Driven at 3:1 by a 14-tooth hardened pinion (module 0.5, shift +0.2, 20° pressure angle) 14.0 mm away, this wheel passes 1.0 N m to its shaft at 333 rpm in grease. The shaft offers a knurled and ground seat 7.03 mm across and 5.3 mm long behind a shoulder; from that shoulder the pinion's teeth run from 0 to 6 mm, and a fixed thrust washer stands at 5.5 mm. Another shaft, 6.6 mm across, turns 16.5 mm from the wheel's axis. We need 20,000 a year.

The ratio sets 42 teeth, and a shift of −0.2 cancels the pinion's +0.2, so the gears mesh at 14.0 mm. The tips are 21.8 mm across and pass the neighbouring shaft by 2.3 mm.

The face is 5 mm wide, 0.5 mm short of the thrust washer. The tooth force is about 95 N, so the root sees roughly 95 / (5 × 0.5) × 3 = 115 MPa. That is low, but the flanks run against a hard pinion, so the wheel is 16MnCr5, hobbed and case-hardened.

The bore is a plain 7.00 mm on the 7.03 mm seat. If tolerances leave only 0.01 mm of interference, friction still holds about 4 N m. At the full 0.03 mm the bore sees about 510 MPa of hoop stress, so it is ground after hardening, deep enough to remove the brittle case. The web stays solid.

CAD program (FreeCAD, mm):

```python
"""First wheel."""

import math
import FreeCAD as App
import Part
from FreeCAD import Vector

LEAD_IN = 0.3
PRESSURE_ANGLE = 20
BACKLASH = 0.05  # off each tooth, which is hardened and not ground
FIRST_WHEEL = (0.5, 42, -0.2)
FIRST_WHEEL_W = 5
FIRST_SEAT_D = 7
HUB_D = 18


def polar(radius, angle):
    return Vector(radius * math.cos(math.radians(angle)), radius * math.sin(math.radians(angle)), 0)


def radius_arc(start, end, radius):
    """An arc that bulges to the left of its chord, or to the right if the radius is negative."""
    chord = end - start
    sagitta = abs(radius) - math.sqrt(radius ** 2 - (chord.Length / 2) ** 2)
    left = Vector(-chord.y, chord.x, 0).normalize()
    middle = (start + end) * 0.5 + left * math.copysign(sagitta, radius)
    return Part.Arc(start, middle, end).toShape()


def tip_d(gear):
    module, teeth, shift = gear
    return module * (teeth + 2 + 2 * shift)


def gear_outline(gear, tip):
    """Involute teeth with rounded roots; one tooth stands on +X."""
    module, teeth, shift = gear
    angle = math.radians(PRESSURE_ANGLE)
    base, root, corner = module * teeth / 2 * math.cos(angle), module * (teeth / 2 - 1.25 + shift), module / 6
    thick = module * (math.pi / 2 + 2 * shift * math.tan(angle)) - BACKLASH

    def half(radius):
        roll = math.acos(min(base / radius, 1))
        return math.degrees(thick / (module * teeth) + math.tan(angle) - angle - math.tan(roll) + roll)

    low = max(base, root + corner)
    radii = [low + (tip / 2 - low) * (k / 4) ** 1.5 for k in range(5)]
    if base > root + 1.5 * corner:
        radii = [root + corner] + radii
    foot = half(radii[0]) + math.degrees(corner / root)
    edges = []
    for k in range(teeth):
        at = 360 * k / teeth
        for side in (-1, 1):
            flank = Part.BSplineCurve()
            flank.interpolate([polar(r, at + side * half(r)) for r in radii])
            edges.append(flank.toShape())
            ends = [polar(root, at + side * foot), polar(radii[0], at + side * half(radii[0]))]
            edges.append(radius_arc(*ends, side * 1.3 * corner))
        edges.append(Part.Arc(*[polar(tip / 2, at + side * half(tip / 2)) for side in (-1, 0, 1)]).toShape())
        edges.append(Part.Arc(*[polar(root, at + a) for a in (foot, 180 / teeth, 360 / teeth - foot)]).toShape())
    return Part.Face(Part.Wire(Part.sortEdges(edges)[0]))


def turned(points):
    """A solid of revolution about Z, from its half section as (diameter, z)."""
    section = [Vector(d / 2, 0, z) for d, z in points]
    face = Part.Face(Part.makePolygon(section + section[:1]))
    return face.revolve(Vector(0, 0, 0), Vector(0, 0, 1), 360)


def wheel_profile(gear, wide, hub=0):
    """The rim, and the hub behind it, as (diameter, z)."""
    tip = tip_d(gear)
    rim = [(tip - 2 * LEAD_IN, 0), (tip, LEAD_IN), (tip, wide - LEAD_IN), (tip - 2 * LEAD_IN, wide)]
    return rim + ([(HUB_D, wide), (HUB_D, wide + hub - LEAD_IN), (HUB_D - 2 * LEAD_IN, wide + hub)] if hub else [])


gear = FIRST_WHEEL
wide = FIRST_WHEEL_W
seat = FIRST_SEAT_D
hub = 0

long, mouth = wide + hub, seat + 2 * LEAD_IN
blank = turned([*wheel_profile(gear, wide, hub), (mouth, long), (seat, long - LEAD_IN), (seat, LEAD_IN), (mouth, 0)])
# the seam of the blank goes into a tooth gap, so that no tip is split
blank.rotate(Vector(0, 0, 0), Vector(0, 0, 1), 180 / gear[1])

toothed = gear_outline(gear, tip_d(gear) + 0.1)
toothed.translate(Vector(0, 0, -1))
result = blank.common(toothed.extrude(Vector(0, 0, long + 2)))
Part.show(result)
```
